Design the body of a 5 kN worm gear screw jack, 1,500 a year. Datum: lift axis at the underside; z up, y rearward.

- Mounting: four M6 at x ±25, y -25 and +35, underneath and on top at z 50.
- Wheel: 47.2 mm across, z 20.5 to 29.5, lowered in on a 42 mm thrust bearing seated at z 9.5.
- Below that: a 32 mm pressed bush, z 6.5 to 9.4, and an M30x1 tube entering 6.3 mm.
- Cover: M50x1.5 from z 39.5, with a 47.94 mm spigot down to z 33; an M5 side screw locks it.
- Worm: 14.75 mm across, along x at y 28, z 25. It slides in behind the wheel. Bearings 22 x 6 start at x ±17, followed by 0.5 mm shims, 1 mm circlips and 22 mm seals.
- Motor flanges: M4 on 27 square, at x ±32.

Worm thrust reaches 840 N. Grease nipple M6 at the rear; our name in front.

The body must carry 5 kN either way and keep two crossing axes in place. At 1,500 a year a permanent mould pays, so it is gravity die cast in A356, treated to T6 and machined. A rectangular block leaves solid corners for the mounting taps.

The 48 mm chamber clears the wheel by 0.4 mm all round and leaves 8 mm side walls. A 2.5 mm relief below the cover thread lets the threading tool run out. The lower bearing seat is 43 mm wide, so the 42 mm washer can centre itself.

One straight 22 mm bore takes bearings and seals, so both ends line up. It also leaves 3.6 mm behind the worm for sliding it past the wheel. Circlip grooves 23 mm across take the thrust: 840 N / (π × 22.5 × 0.5) = 24 MPa.

The mounting taps are 11 mm deep. The rear pair passes the M4 taps with 1.5 mm of wall. The name panel is sunk 1.5 mm, with drafted sides for the mould.

CAD program (CadQuery, mm):

```python
"""Housing."""

from math import radians, tan
import cadquery as cq

WIDTH, DEPTH, HEIGHT = 64, 80, 50
FRONT = -32
REAR = FRONT + DEPTH
CENTRES = 28  # worm to lifting screw
MID = HEIGHT / 2  # height of the mesh
PANEL_RIM, PANEL_DEEP, PANEL_R, PANEL_DRAFT = 4, 1.5, 2, 10
RIB_Z, RIB_W, RIB_H = 30, 3.5, 1
MOUNT_M, MOUNT_DEEP, MOUNT_X = 6, 11, 25  # four M6 on 50 x 60 underneath; the same on top
MOUNT_ROWS = (-25, 35)  # the rear row stands further in, so that its taps pass the flange holes
FLANGE_M, FLANGE_SQUARE, FLANGE_DEEP = 4, 27, 7.5  # for a motor flange on either side
LOCK_M, LOCK_Z = 5, 43  # brass-tipped set screw that locks the cover's thread
NIPPLE_M = 6  # DIN 71412 A grease nipple in the rear face
CHAMBER_D, SEAT_H = 48, 4  # wheel chamber, and the lower thrust washer's seat
TAP_DRILL = {3: 2.5, 4: 3.3, 5: 4.2, 6: 5, 12: 10.2}
TAP_ROOM = 1.5  # drilled depth beyond a blind thread
RELIEF = 2.5
EDGE = 0.5  # usual chamfer
FACE = 9
THRUST_OD = 42
THRUST_H = 11
THRUST_SEAT = THRUST_OD + 1  # lets the housing washers centre themselves
BEARING_OD = 22
BEARING_W = 6
SHIM_T = 0.5
CLIP_T, CLIP_GROOVE, CLIP_SLOT = 1, 23, 1.1  # DIN 472 22 x 1
SHOULDER_X = 17
SHIM_X = SHOULDER_X + BEARING_W
CLIP_X = SHIM_X + SHIM_T
RIM_FOOT = MID - FACE / 2
FLOOR = RIM_FOOT - THRUST_H
LOWER_FOOT = 6.5
LOWER_OD = 32
COVER_M = 50
COVER_FOOT = 39.5
TUBE_M = 30
SIDES = [cq.Plane((0, CENTRES, MID), (0, -1, 0), (way, 0, 0)) for way in (1, -1)]  # along the worm, outward


def turned(*profile):
    """A body of revolution about z, from (diameter, z) corners."""
    return (
        cq.Workplane("XZ")
        .polyline([(d / 2, z) for d, z in profile])
        .close()
        .revolve(360, (0, 0, 0), (0, 1, 0))
    )


def tapped(size, deep):
    """A blind tapped hole with a flat bottom, down from z = 0."""
    core, end = TAP_DRILL[size], deep + TAP_ROOM
    return turned((0, 0), (size, 0), (size, -deep), (core, -deep), (core, -end), (0, -end)).val()


def make_housing_block():
    block = cq.Workplane("XY", origin=(0, FRONT + DEPTH / 2, MID)).box(WIDTH, DEPTH, HEIGHT)
    panel = (  # sunken name panel
        cq.Workplane("XZ", origin=(0, FRONT, MID))
        .placeSketch(
            cq.Sketch().rect(WIDTH - 2 * PANEL_RIM, HEIGHT - 2 * PANEL_RIM).vertices().fillet(PANEL_R)
        )
        .extrude(-PANEL_DEEP, taper=PANEL_DRAFT)
    )
    rib = (  # rib across it
        cq.Workplane("XZ", origin=(0, FRONT + PANEL_DEEP, RIB_Z))
        .rect(WIDTH - PANEL_RIM, RIB_W)
        .extrude(RIB_H, taper=PANEL_DRAFT)
    )
    return block.cut(panel).union(rib)


face, groove = WIDTH / 2, CLIP_X + CLIP_T
housing = make_housing_block().cut(
    turned((0, 0), (TUBE_M, 0), (TUBE_M, LOWER_FOOT), (LOWER_OD, LOWER_FOOT), (LOWER_OD, FLOOR), (THRUST_SEAT, FLOOR),
           (THRUST_SEAT, FLOOR + SEAT_H), (CHAMBER_D, FLOOR + SEAT_H), (CHAMBER_D, COVER_FOOT - RELIEF), (COVER_M + EDGE, COVER_FOOT - RELIEF),
           (COVER_M + EDGE, COVER_FOOT), (COVER_M, COVER_FOOT), (COVER_M, HEIGHT), (0, HEIGHT))
)
worm_bore = turned((0, 0), (BEARING_OD, 0), (BEARING_OD, groove - CLIP_SLOT), (CLIP_GROOVE, groove - CLIP_SLOT), (CLIP_GROOVE, groove),
                   (BEARING_OD, groove), (BEARING_OD, face - EDGE),
                   (BEARING_OD + 2 * EDGE * tan(radians(30)), face), (0, face)).val()
flange_tap = tapped(FLANGE_M, FLANGE_DEEP)
for side in SIDES:
    housing = housing.cut(cq.Workplane(obj=worm_bore.moved(side.location)))
    housing = housing.cut(
        cq.Workplane(side)
        .workplane(offset=face)
        .rarray(FLANGE_SQUARE, FLANGE_SQUARE, 2, 2)
        .eachpoint(lambda loc: flange_tap.moved(loc), True)
    )

mount_tap = tapped(MOUNT_M, MOUNT_DEEP)
for z, way in ((HEIGHT, 1), (0, -1)):
    housing = housing.cut(
        cq.Workplane(cq.Plane((0, 0, z), (1, 0, 0), (0, 0, way)))
        .pushPoints([(x, way * y) for x in (-MOUNT_X, MOUNT_X) for y in MOUNT_ROWS])
        .eachpoint(lambda loc: mount_tap.moved(loc), True)
    )

housing = housing.cut(
    cq.Workplane("YZ", origin=(face, 0, LOCK_Z)).circle(LOCK_M / 2).extrude(-face)
)
housing = housing.cut(
    cq.Workplane("XZ", origin=(0, REAR, MID)).circle(NIPPLE_M / 2).extrude(REAR - CENTRES)
)

result = housing
```
